Two pneumatic grippers ride at right angles on the end of a robot's tool stem, and one piece must join them to it. Its rear face is the datum. The 28 mm stem enters 16 mm and has four M4 threads in its end, on a 13 mm square; a 6 × 40 mm pin crosses both parts at 8 mm. Each gripper stands on two posts with 10 mm pilots, 2.5 mm long, and is pulled down by M5 screws that come right through from the opposite side. One pair is centred at 21 and 51 mm, the other, on the adjacent side, at 29 and 59 mm. The wrist can twist the stem with 23 Nm, and every gram counts against the payload. The number is 400 a year.

A square bar suits two grippers at right angles. At 44 mm across, 8 mm of wall is left round the stem's bore. At 68 mm long, 4 mm of metal remains beyond the last pilot. 6061-T6 keeps it light and mills quickly from bar.

All the screws cross near the middle. The two gripper pairs are 8 mm apart along the block, so their 5.5 mm holes pass with 2.5 mm between them. The four 4.5 mm holes for the stem's screws run past at 1.5 mm. They are 52 mm long, and are drilled from both ends so that the drill cannot wander into a neighbour.

The cross pin fixes the angle. At 23 Nm each of its two shear planes carries 23 / 0.028 = 820 N, or 29 MPa. The pin has no play, so if block and stem were each finished at 6 mm, a few hundredths between their holes would stop it. The block's hole is therefore only drilled, to 5.8 mm, and the stem's designer is asked for the same 5.8 mm in the stem. The stem's screws have 0.25 mm of play all round, which could leave the two holes 0.4 mm apart at the stem's surface, and the reamer takes only 0.1 mm a side. So a 5.7 mm rod lines the holes up while the screws are tightened. Then it comes out, and both are reamed together to 6 H7. Block and stem stay a pair from there on. The pilot seats are 3 mm deep, so the posts rest on their shoulders.

The model, in FreeCAD:

```python
"""Gripper block."""

import FreeCAD as App
import Part
from FreeCAD import Vector

LEAD = 0.5  # lead-in chamfer
CLEAR = {3: 3.4, 4: 4.5, 5: 5.5, 6: 6.6, 8: 9, 16: 18}


def corners(w, h, centre=(0, 0)):
    return [(centre[0] + i * w / 2, centre[1] + j * h / 2) for i, j in ((1, 1), (-1, 1), (-1, -1), (1, -1))]


STEM_D = 28
BLOCK_X = 292
BLOCK = (68, 44)
BLOCK_SEAT = 16
STEM_SCREWS = corners(13, 13)
CROSS_PIN = (6, 40)  # through block and stem
PIN_STOCK = 0.2  # left in the pin's hole, on diameter: block and stem are reamed together to 6 H7
GRIPPER_X = (328, 336)
POST_PITCH = 30
POST_PILOT = (10, 3)  # the seat of a post's pilot: diameter, depth


def seat(d, depth, at, way):
    """A fit, with lead-in, that runs into the metal from a point on its face."""
    lead = Part.makeCone(d / 2 + LEAD, d / 2, LEAD, at, way)
    return lead.fuse(Part.makeCylinder(d / 2, depth - LEAD, at + way * LEAD, way))


X, Y, Z = Vector(1, 0, 0), Vector(0, 1, 0), Vector(0, 0, 1)
POSTS_AT = [[x - BLOCK_X + way * POST_PITCH / 2 for way in (-1, 1)] for x in GRIPPER_X]

block = Part.makeBox(BLOCK[1], BLOCK[1], BLOCK[0], Vector(-BLOCK[1] / 2, -BLOCK[1] / 2, 0))
block = block.makeFillet(4, [e for e in block.Edges if e.BoundBox.ZLength > BLOCK[0] / 2])

cuts = [seat(STEM_D, BLOCK_SEAT, Vector(0, 0, 0), Z)]
for x, y in STEM_SCREWS:
    cuts.append(Part.makeCylinder(CLEAR[4] / 2, BLOCK[0], Vector(x, y, 0), Z))
for way, heights in zip((X, Y), POSTS_AT):
    for z in heights:
        at = way * (-BLOCK[1] / 2) + Vector(0, 0, z)
        cuts.append(seat(*POST_PILOT, at, way))
        cuts.append(Part.makeCylinder(CLEAR[5] / 2, BLOCK[1] + 0.5, at, way))
cuts.append(Part.makeCylinder((CROSS_PIN[0] - PIN_STOCK) / 2, BLOCK[1] + 0.5, Vector(-BLOCK[1] / 2, 0, BLOCK_SEAT / 2), X))

for tool in cuts:
    block = block.cut(tool)

result = block
Part.show(result)
```
